This gear turns with a helicopter's mast at 1,500 rpm and drives the tail rotor through a 22-tooth nylon spur gear of module 1, 7 mm wide, at a fixed centre distance of 63 mm. The tail must turn 4.73 times as fast as the mast. The nylon gear's teeth are already 0.08 mm thin. With the middle of the teeth as datum, the gear rests on a hub flange of 42 mm diameter at −3 mm, centred by a 26 mm spigot, with four M3 threads on a 17 mm radius. Another hub, 33 mm across, can turn at its own speed from +3.2 mm upward. The peak torque is 2.4 N m. It runs dry and open at 0 to 40 °C, in dust and dew. We need 25 a year.

The ratio asks for 104 teeth. They carry 2.4 / 0.052 = 46 N, which on a 6 mm face is about 17 MPa at the root. Acetal takes that, runs dry against nylon and soaks up little water. I turn the blank and hob it, which needs no mould.

The centres can't be adjusted, and plastic grows when warm. I thin the teeth by 0.08 mm and cut them 0.2 mm deeper, which makes the total backlash 2 × 0.08 + 2 × 0.2 × tan 20° = 0.31 mm. A rise of 20 °C takes back about 0.08 mm.

The web is 4 mm thick and lies 2 mm below the upper face. Button heads 1.65 mm high then end 0.55 mm under the other hub, which would otherwise strike them.

Eight 17 mm holes lighten the web and leave spokes just over 8 mm wide.

The part in build123d (millimetres):

```python
"""Tail drive gear."""

import math
from collections import namedtuple
from build123d import *

CLEAR = {2: 2.2, 3: 3.4, 4: 4.5, 5: 5.5}
MODULE = 1
BACKLASH = 0.08
TAIL_SHIFT = -0.2  # the plastic tail gears run on fixed centres, and grow when warm or damp
TAIL_TEETH = 104
MAIN_FACE = 13
TAIL_FACE = 6
TAIL_GEAR_HUB_R = 13
TAIL_BOLT_R = 17
Z = Vector(0, 0, 1)
CUT = Mode.SUBTRACT


def polar(radius, angle, centre=(0, 0)):
    return (centre[0] + radius * math.cos(math.radians(angle)), centre[1] + radius * math.sin(math.radians(angle)))


def ring_of(radius, count, first=0):
    return [polar(radius, first + 360 * k / count) for k in range(count)]


Bore = namedtuple("Bore", "at along d depth kind")  # kind: drill, ream, tap (through), blind tap or insert


def turn(profile, mode=Mode.ADD):
    """Revolves a half section (radius, z) about Z."""
    with BuildSketch(Plane.XZ) as section:
        Polygon(*profile, align=None)
    revolve(section.sketch, Axis.Z, mode=mode)


def tooth_angle(radius, pitch_r, thickness, pressure):
    """Half the angle that an involute tooth takes at a radius."""
    roll = math.acos(min(pitch_r * math.cos(pressure) / radius, 1))
    return math.degrees(thickness / 2 / pitch_r + math.tan(pressure) - pressure - math.tan(roll) + roll)


def tip_radius(teeth, helix=0, shift=0):
    return MODULE * (teeth / 2 / math.cos(math.radians(helix)) + 1 + shift)


def toothed(teeth, face, helix=0, shift=0):
    """A disc with involute teeth, its middle plane at z = 0 with a tooth on +X."""
    slant = math.cos(math.radians(helix))
    pitch_r, pressure = MODULE * teeth / 2 / slant, math.atan(math.tan(math.radians(20)) / slant)
    thickness = MODULE * (math.pi / 2 / slant + 2 * shift * math.tan(pressure)) - BACKLASH
    tip = tip_radius(teeth, helix, shift)
    root = tip - 2.25 * MODULE
    flank = [(r, tooth_angle(r, pitch_r, thickness, pressure)) for r in (root + (tip - root) * k / 5 for k in range(6))]
    edges, step = [], 360 / teeth
    for k in range(teeth):
        rise, fall = [polar(r, k * step - a) for r, a in flank], [polar(r, k * step + a) for r, a in flank[::-1]]
        edges += [Edge.make_spline([Vector(p) for p in rise]), Edge.make_three_point_arc(rise[-1], polar(tip, k * step), fall[0]),
                  Edge.make_spline([Vector(p) for p in fall]), Edge.make_line(fall[-1], polar(root, (k + 1) * step - flank[0][1]))]
    twist = math.degrees(face * math.tan(math.radians(helix)) / pitch_r)
    section = Pos(0, 0, -face / 2) * Rot(0, 0, -twist / 2) * Face(Wire(edges))
    return Solid.extrude_linear_with_rotation(section, (0, 0, 0), Z * face, twist) if helix else Solid.extrude(section, Z * face)


TAIL_BOLTS = ring_of(TAIL_BOLT_R, 4, 45)
TAIL_GEAR_WEB = [(TAIL_GEAR_HUB_R + 0.05, -TAIL_FACE / 2), (TAIL_GEAR_HUB_R + 0.05, 1), (45, 1), (46, TAIL_FACE / 2)]
TAIL_GEAR_HOLES = [Bore((*p, 1), -Z, CLEAR[3], 4, "drill") for p in TAIL_BOLTS]
TAIL_WINDOWS, TAIL_WINDOW_D = ring_of(33, 8), 17
teeth = toothed(TAIL_TEETH, TAIL_FACE, shift=TAIL_SHIFT)
web = TAIL_GEAR_WEB
windows = TAIL_WINDOWS
window_d = TAIL_WINDOW_D
holes = TAIL_GEAR_HOLES

with BuildPart() as gear:
    add(teeth)
    turn([(0, web[0][1]), *web, (0, web[-1][1])], CUT)
    with Locations(*windows):
        Cylinder(window_d / 2, MAIN_FACE, mode=CUT)
    with Locations(*[hole.at for hole in holes]):
        Cylinder(CLEAR[3] / 2, MAIN_FACE, mode=CUT)

result = gear.part
```
